A roller holds up the returning run of a rubber track, whose guide horns are 40 mm wide and 20 high and must pass through its middle. It turns at about 400 rpm on a fixed 15 mm pin with two bearings, 15 × 32 × 9, one from 53 to 44 mm inboard and one from 33 to 42 mm outboard of the track's middle plane; further inboard the pin has a greased collar, 32 mm across, from 56 to 73, and the post that holds the pin begins at 73. Full reverse pull presses on it with 0.94 kN, mud and water fall on it all day, a 54 mm cap with four holes on a 43 mm circle shuts its outer end, and the yearly need is 800.

Mud, water and a modest load suit acetal: it cannot rust, and it needs no paint on a surface that the track would rub bare. The roller is turned from bar.

Two treads, 72 mm across and 30 wide, carry the track. Between them is a 48 mm gap with a 30 mm waist, which leaves the horns 4 mm at each side and 1 mm beneath. The waist's 17 mm bore clears the pin and leaves a 6.5 mm wall, so a smaller roller would have a thinner one.

The bearing seats are 0.09 mm under size, since plastic grips less firmly than steel. Inboard, a 44 mm nose reaches over the pin's collar with a gap of 0.4 mm. The grease in it keeps grit from the bearing, and the nose still ends 7 mm short of the post. Four M4 threads, 11 deep for the soft material, hold the cap.

CAD program (CadQuery, mm):

```python
"""Top roller."""

import cadquery as cq

EDGE = 0.5  # lead-in chamfer
PITCH = {3: 0.5, 4: 0.7, 5: 0.8, 6: 1, 8: 1.25, 10: 1.5, 12: 1.75, 16: 2}
B6002 = (15, 32, 9)
HORN_H = 20
ROLLER_D = 72
DISC_Z = (24, 54)
ROLLER_SEATS = (-53, 33)
ROLLER_CAP_PCD = 43
ROLLER_GRIP = 0.09
ROLLER_NOSE, ROLLER_COLLAR, ROLLER_GAP = (44, -66), 32, 0.4  # the roller's nose runs round the pin's greased collar


def tapped(d, depth):
    """Blind threads, with the core hole two pitches deeper and the drill's point."""
    core, floor = round(d - PITCH[d], 1) / 2, depth + 2 * PITCH[d]
    return (
        cq.Workplane("XZ")
        .polyline([(0, 0), (d / 2, 0), (d / 2, -depth), (core, -depth), (core, -floor), (0, -floor - 0.6 * core)])
        .close()
        .revolve(360, (0, 0, 0), (0, 1, 0))
        .val()
    )


(inner, outer), (_, seat, width), waist = DISC_Z, B6002, ROLLER_D - 2 * HORN_H - 2
nose_r, nose_z = ROLLER_NOSE[0] / 2, ROLLER_NOSE[1]
disc_r, waist_r = ROLLER_D / 2, waist / 2
collar_r = ROLLER_COLLAR / 2 + ROLLER_GAP
seat_r = (seat - ROLLER_GRIP) / 2
shoulder_r, bore_r = 24 / 2, 17 / 2
low, high = ROLLER_SEATS[0] + width, ROLLER_SEATS[1]

outside = [
    (nose_r - EDGE, nose_z), (nose_r, nose_z + EDGE), (nose_r, -outer),
    (disc_r - EDGE, -outer), (disc_r, -outer + EDGE), (disc_r, -inner),
    (waist_r, -inner), (waist_r, inner),
    (disc_r, inner), (disc_r, outer - EDGE), (disc_r - EDGE, outer),
]
bore = [
    (collar_r + EDGE, nose_z), (collar_r, nose_z + EDGE), (collar_r, -outer),
    (seat_r, -outer), (seat_r, low),
    (shoulder_r + EDGE, low), (shoulder_r, low + EDGE), (shoulder_r, low + 2),
    (bore_r + EDGE, low + 2), (bore_r, low + 2 + EDGE),
    (bore_r, high - 2 - EDGE), (bore_r + EDGE, high - 2),
    (shoulder_r, high - 2), (shoulder_r, high - EDGE), (shoulder_r + EDGE, high),
    (seat_r, high), (seat_r, outer - EDGE), (seat_r + EDGE, outer),
]
roller = cq.Workplane("XZ").polyline(outside + bore[::-1]).close().revolve(360, (0, 0, 0), (0, 1, 0))

hole = tapped(4, 11)
holes = (
    cq.Workplane("XY", origin=(0, 0, outer))
    .polarArray(ROLLER_CAP_PCD / 2, 0, 360, 4)
    .eachpoint(lambda place: hole.moved(place), True)
)

result = roller.cut(holes)
```
